A branch or post can come between the rear arms of our quadcopter and hit the centre plates. Design the bumper that meets it first.

Datum: craft centre, x across, y rearward. The bumper is held by two round posts, 5 mm in diameter, at (±15, 96), between two plates 20 mm apart. It goes on along the posts before the lower plate is fitted, and needs no other fixing. The plates end at y = 103.

Screw heads on the arms come within 5 mm of each post's centre, on its forward outer side. Propellers turn on both sides, so stay within 20 mm of the centre line.

It must take 100 N forward at its rearmost point. Outdoor use; 300 pieces a year.

The posts and plates can hold the bumper captive, so it has no screws. Two sleeves, 8 mm outside with 5.3 mm bores, slide over the posts. They are 19.7 mm tall and fill the 20 mm gap but for 0.3 mm. An 8 mm sleeve also clears the arm screws' heads.

Behind them a closed loop, 33 mm wide, reaches to about y = 138.5, some 35 mm past the plates. Its walls are 3.5 mm thick and 13.5 mm high. With 100 N at the middle of the rear wall, over a 29.5 mm span, the stress is 738 / 27.6 = 27 MPa. PA12 takes about 45.

A 4 mm web ties the sleeves together, so a knock can't spread them. The rear wall comes to a blunt point that turns a branch aside. Printing from nylon powder suits 300 a year without a mould.

CAD program (FreeCAD, mm):

```python
"""Tail bumper."""

import math

import FreeCAD as App
import Part
from FreeCAD import Vector

BAY_H = 20
PRINT_PLAY = 0.3
TAIL_POST = (15, 96)
STANDOFF_D = 5
POST_D = 8
BUMPER_OUTLINE, BUMPER_H, BUMPER_WALL = ((16.5, TAIL_POST[1]), (16.5, 131), (0, 139)), 13.5, 3.5
BUMPER_WEB = 100  # ties the two posts


def both(points):
    """A left half of an outline, closed by its mirror image."""
    return [*points, *((-p[0], *p[1:]) for p in reversed(points) if p[0])]


def pair(x, *rest):
    return [(x, *rest), (-x, *rest)]


def outline(corners):
    """A face from corners (x, y, radius)."""
    points = [Vector(x, y, 0) for x, y, _ in corners]
    bends = []
    for i, (_, _, radius) in enumerate(corners):
        p = points[i]
        if not radius:
            bends.append((p, p, p))
            continue
        u = (points[i - 1] - p).normalize()
        v = (points[(i + 1) % len(points)] - p).normalize()
        half = u.getAngle(v) / 2
        reach = radius / math.tan(half)
        middle = p + (u + v).normalize() * (radius / math.sin(half) - radius)
        bends.append((p + u * reach, middle, p + v * reach))
    edges = []
    for i, (start, middle, end) in enumerate(bends):
        edges.append(Part.LineSegment(bends[i - 1][2], start).toShape())
        if corners[i][2]:
            edges.append(Part.Arc(start, middle, end).toShape())
    return Part.Face(Part.Wire(edges))


def make_tail_bumper():
    """Slides on the two standoffs, captive between the centre plates."""
    down = Vector(0, 0, -BUMPER_H)
    frame = outline(both([(*BUMPER_OUTLINE[0], 0), *((*p, 4) for p in BUMPER_OUTLINE[1:])])).extrude(down)
    _, (x, knee), (_, apex) = BUMPER_OUTLINE
    window = outline(both([(x - BUMPER_WALL, BUMPER_WEB, 3), (x - BUMPER_WALL, knee - 2.2, 2), (0, apex - 3.9, 2)])).extrude(down)
    bumper = frame.cut(window)

    post_h = BAY_H - PRINT_PLAY
    posts = [Part.makeCylinder(POST_D / 2, post_h, Vector(px, py, -post_h)) for px, py in pair(*TAIL_POST)]
    bumper = bumper.multiFuse(posts).removeSplitter()
    for px, py in pair(*TAIL_POST):
        bumper = bumper.cut(Part.makeCylinder((STANDOFF_D + PRINT_PLAY) / 2, post_h + 2, Vector(px, py, -post_h - 1)))
    return bumper.removeSplitter()


result = make_tail_bumper()
Part.show(result)
```
